Grippers on a polishing robot hold drill blanks, 8 mm across and 70 mm long, upright by one end. Two equal fingers close on each blank. Sizes are from the blank's axis with the jaws shut on it, and from the jaw's face.

- Jaw: 14 mm wide, from 3 to 25 mm out, with M3 threads at 16.5 and 22.5 mm.
- Jaws open 4 mm each. Without a blank they close 1 mm further, and the fingers must not touch.
- The blank's lower end stands 42 mm beyond the fingertips.
- In the tray, other blanks stand 32 mm away and reach 28 mm up past the fingertips. The open fingers must clear them.
- The blank must be centred, and held over at least 25 mm.
- Load: up to 140 N per finger, at worst at the tip. Abrasive dust.
- 48 a year.

The tray decides the shape. A foot wide enough for the jaw's screws would hit the next blank, so it has to stay above it. I make the finger 37 mm long with a 6 mm foot, which then passes 3 mm over the neighbours. The M3 screw heads use up those 3 mm, so the gripper should stand at 45° to the rows, where the next blank is 45 mm away. Below the foot only a slim blade goes down, reaching 10 mm from the axis.

A 90° groove centres the blank. The gripping face lies 2 mm from the axis, so empty jaws still leave a 2 mm gap. The groove's root is a rounded slot 2 mm wide, since a sharp one could crack in hardening.

Behind the slot 3.9 mm of steel remain. Counting only that strip, 140 N at the tip gives 140 × 31 / 36 = 120 MPa. C45 bears this, and can be hardened against the grit. The finger is milled from bar as wide as the jaw, 14 mm. Blade and foot meet in a 3.5 mm radius.

Without screw holes in the foot, the finger couldn't be fixed to its jaw. Two 3.4 mm holes go through the foot for the M3 screws, in the middle of its width, 16.5 and 22.5 mm from the blank's axis. The inner screw's head, 5.5 mm across, stays 0.25 mm clear of the 3.5 mm radius.

The model, in CadQuery:

```python
"""Finger, drawn with its tip up: z runs from the jaw's face to the tip, x outward from the blank's axis."""

import math
import cadquery as cq

FINGER_H = 37
PART_D = 8

FINGER_FACE, FINGER_W, FINGER_FOOT, FINGER_BLADE = 2, 14, (27, 6), 10
FINGER_VEE, VEE_ROOT = PART_D / 2 * math.sqrt(2), 2  # a 90 degree groove that centres the part; its root is rounded for hardening

side = [
    (FINGER_FACE, 0),
    (FINGER_FOOT[0], 0),
    FINGER_FOOT,
    (FINGER_BLADE, FINGER_FOOT[1]),
    (FINGER_BLADE, FINGER_H),
    (FINGER_FACE, FINGER_H),
]
part = (
    cq.Workplane("XZ")
    .polyline(side)
    .close()
    .extrude(FINGER_W / 2, both=True)
    .edges(cq.selectors.NearestToPointSelector((FINGER_BLADE, 0, FINGER_FOOT[1])))
    .fillet(3.5)
    .edges(cq.selectors.NearestToPointSelector((FINGER_BLADE, 0, FINGER_H)))
    .chamfer(3)
)

vee = (
    cq.Workplane("XY")
    .polyline([(FINGER_VEE, 0), (0, FINGER_VEE), (0, -FINGER_VEE)])
    .close()
    .extrude(FINGER_H)
)
root = (
    cq.Workplane("XY")
    .center(FINGER_VEE / 2 + 0.2, 0)
    .slot2D(FINGER_VEE + 0.4, VEE_ROOT)
    .extrude(FINGER_H)
)
holes = (
    cq.Workplane("XY")
    .pushPoints([(16.5, 0), (22.5, 0)])
    .circle(3.4 / 2)
    .extrude(FINGER_FOOT[1])
)  # for the M3 screws into the jaw

result = part.cut(vee).cut(root).cut(holes)
```
